- A hand needs something to hold when it folds a rover's antenna mast down.
- Datum: antenna axis; heights from the mast's hinge, with the mast raised.
- Antenna: plastic, 9 mm diameter from 323 to 385 mm, thinner above.
- The mast's spring resists with 0.27 N m, and over the last millimetre a rubber stop 281 mm from the hinge pushes back with up to 14 N; allow a careless pull of 20 N.
- The mast folds forward until it lies level. Its front side then faces down, with a wheel's top 31 mm below the axis and 12.5 mm to the outer side. The body is 9.4 mm to one side, and pads hang 18 mm above.
- Used with gloves, in sun and dust; must not disturb the radio signal.
- Two a year.

At this height the spring pushes back with only 0.27 / 0.37 = 0.7 N. The rubber stop adds up to 14 × 0.281 / 0.37 = 10.6 N at the end, which makes about 11 N. Fingers can still give that, so the piece is shaped for them. It must also be non-metallic beside an antenna. PETG, filament printed, does both without tooling, though it softens near 80 °C, which limits it in strong sun. It is printed standing, so that the bore comes out round.

The folded mast leaves little room except below, so the grip extends forward only. It is a rounded block 14 mm wide, whose front end reaches 37 mm from the axis. Folded, that end hangs 6 mm below the wheel's top, but passes 5.5 mm inboard of the wheel. Toward the body it reaches 7 mm, which leaves 2.4 of the 9.4 available. The hinge's play of 0.04 mm over 13.5 mm lets the grip sway 0.04 × 371 / 13.5 = 1.1 mm. A width of 18 mm would leave only 0.4, so the grip could rub on the body, and the spring's 0.7 N might not free it. At 14 mm the wall round the bore is still 2.4 mm.

A height of 24 mm gives a gloved finger and thumb a hold, and 1.2 mm chamfers break the end edges. The 9.2 mm bore slides on over the antenna's thin tip and leaves a 0.1 mm gap all round for adhesive.

CAD program (build123d, mm):

```python
"""Mast lug. The grip by which a hand folds the mast. Origin: on the mast's axis, at the grip's lower end, 359 above the hinge; -y is the mast's front."""

from build123d import *

WHIP_D = 9
MAST_LUG_H = 24
MAST_LUG_W = 14
DOWN = (Align.CENTER, Align.CENTER, Align.MAX)


def holes(places, d, depth):
    """Holes that go in from each place, against its z."""
    with Locations(*places):
        Cylinder(d / 2, depth, align=DOWN, mode=Mode.SUBTRACT)


with BuildPart() as lug:
    with BuildSketch():
        SlotCenterPoint((0, -15), (0, 0), MAST_LUG_W)
    extrude(amount=MAST_LUG_H)
    chamfer(lug.edges().filter_by(Plane.XY), 1.2)
    holes([(0, 0, MAST_LUG_H)], WHIP_D + 0.2, MAST_LUG_H)

result = lug.part
```
